Grippers have to find a bin within a couple of millimetres, so each corner of our steel dolly needs something that keeps the bin's foot in place.

Work from the inside corner of the dolly's rim. The foot's end face is nominally 22 mm from one rim wall, and its side face 15 mm from the other. The foot is 568 x 370, polypropylene, and 14 high; above that the bin steps outward by 10. The shelf it stands on runs 26 in from each wall. Halls reach 40 °C. When a loaded dolly is stopped hard, the stack can push with 2 kN on each of two corners.

All four corners should take the same piece. 320 a year, painted with the dolly.

The foot grows by about 568 × 0.00015 × 20 K = 1.7 mm at 40 °C, far more than the steel. I leave 1.5 mm on each side, 3.0 in all, so 1.3 mm remains when hot.

That sets the widths of a flat L: 20.5 mm at the foot's end and 13.5 mm along its side. Both stay on the 26 mm shelf. At 10 thick it stays 4 mm under the step in the bin's wall. The legs are 60 long, so 39.5 x 10 mm of edge faces the foot: 2 kN over 395 mm² is 5 MPa, before any rounding of the foot's edges is taken off.

The legs differ in width, but a flat plate can be turned over, so one outline fits left and right corners. It is laser-cut from S235 and welded in. The outer corner is cut off by 4 mm.

The model, in OpenSCAD:

```openscad
// Bin locator. It lies in a corner of the dolly, and keeps the bin's foot where the fingers expect it.

$fn = 96;

BIN_L = 594;
BIN_W = 396;
BIN_FOOT_INSET = 13;
DOLLY_L = 620;
DOLLY_W = 408;
ANGLE_T = 4;
LOCATOR_L = 60;
LOCATOR_T = 10;
LOCATOR_PLAY = 1.5;  // room on each side of the bin's foot, which swells more than the steel dolly when warm

x = (BIN_L - DOLLY_L) / 2 - BIN_FOOT_INSET + LOCATOR_PLAY + ANGLE_T;
y = (BIN_W - DOLLY_W) / 2 - BIN_FOOT_INSET + LOCATOR_PLAY + ANGLE_T;

module locator() {
    linear_extrude(height = LOCATOR_T, center = true)
        polygon([
            [0, -4],
            [-4, 0],
            [-LOCATOR_L, 0],
            [-LOCATOR_L, y],
            [x, y],
            [x, -LOCATOR_L],
            [0, -LOCATOR_L]
        ]);
}

locator();
```
